- We need 2,000 a year of the head by which a pump's oil piston draws back its plunger rod.
- The rod is plain, solid zirconia, 22.216 to 22.225 mm in diameter, ground to Ra 0.8 µm here. It may not be drilled or grooved. It expands 10.3 millionths a kelvin.
- Datum: the rod's rear face, which rests on the piston's floor. The piston must push on the rod only. Under thrust the rod shortens here by up to 0.026 mm, or 0.044 mm in spikes, and swells by 0.013 or 0.022 mm.
- Around the head is a 32.5 mm H7 counterbore, which it enters rear end first.
- A retaining spacer bears on a flat front shoulder 13.05 mm from the datum.
- Pull: 9.5 kN each cycle, with twice that wanted.
- Oil at up to 60 °C, and some water.

With no hole or groove allowed in the rod, the head has to hold by friction, so I shrink on a ring. Its 22.150 mm bore, 0 to -0.009 mm, gives 0.066 to 0.084 mm of interference. The loosest fit holds an estimated 18.5 to 25 kN, at worst just short of the 19 kN wanted, so each joint is proved at 19 kN.

At the tightest fit, with the rod swollen in a spike, the steel reaches about 860 MPa. 17-4PH aged at 550 °C yields at 1,000 MPa, resists water and expands almost as zirconia does. It also stands heating to 480 °C for fitting.

The width is 13 mm, which leaves the rear face 0.05 mm short of the piston's floor. The outside is 32.45 mm as fitted; the loose ring is ground 0.05 mm smaller because the fit swells it. A 1 mm lead-in at 15° a side guides the rod in at the front, and a 1.5 mm rear chamfer guides the head into the counterbore. It is turned from bar, aged, then ground.

The part in CadQuery (millimetres):

```python
"""Collar. The pump's retaining ring draws the plunger back by the front face.

The collar's rear face is at z = 0, which lies 0.05 mm in front of the rod's rear face, the datum.
"""

from math import radians, tan
import cadquery as cq

ROD_D = 22.225  # 7/8 inch h5, runs in the pump's high-pressure seal
PISTON_BORE = 32.5  # H7, the counterbore of the pump's oil piston
COLLAR_PLAY = 0.05  # in that counterbore
COLLAR_D = PISTON_BORE - COLLAR_PLAY  # +-0.02, as shrunk on
COLLAR_WIDTH = 13
REAR_CHAMFER = 1.5
FRONT_CHAMFER = 0.5
BORE_CHAMFER = 0.3  # at the rear mouth
LEAD_IN = 1  # long, at the front mouth, where the rod enters
LEAD_IN_ANGLE = 15  # a side
INTERFERENCE = 0.075  # shrink fit, 0.066 to 0.084 between any rod and any collar
BORE_D = round(ROD_D - INTERFERENCE, 3)

mouth_r = BORE_D / 2 + LEAD_IN * tan(radians(LEAD_IN_ANGLE))

collar = (
    cq.Workplane("XY")
    .circle(COLLAR_D / 2)
    .extrude(COLLAR_WIDTH)
    .faces("<Z")
    .edges()
    .chamfer(REAR_CHAMFER)
    .faces(">Z")
    .edges()
    .chamfer(FRONT_CHAMFER)
    .faces(">Z")
    .workplane(origin=(0, 0, COLLAR_WIDTH))
    .cskHole(BORE_D, 2 * mouth_r, 2 * LEAD_IN_ANGLE)  # straight through
    .faces("<Z")
    .edges(cq.selectors.RadiusNthSelector(0))
    .chamfer(BORE_CHAMFER)
)

result = collar
```
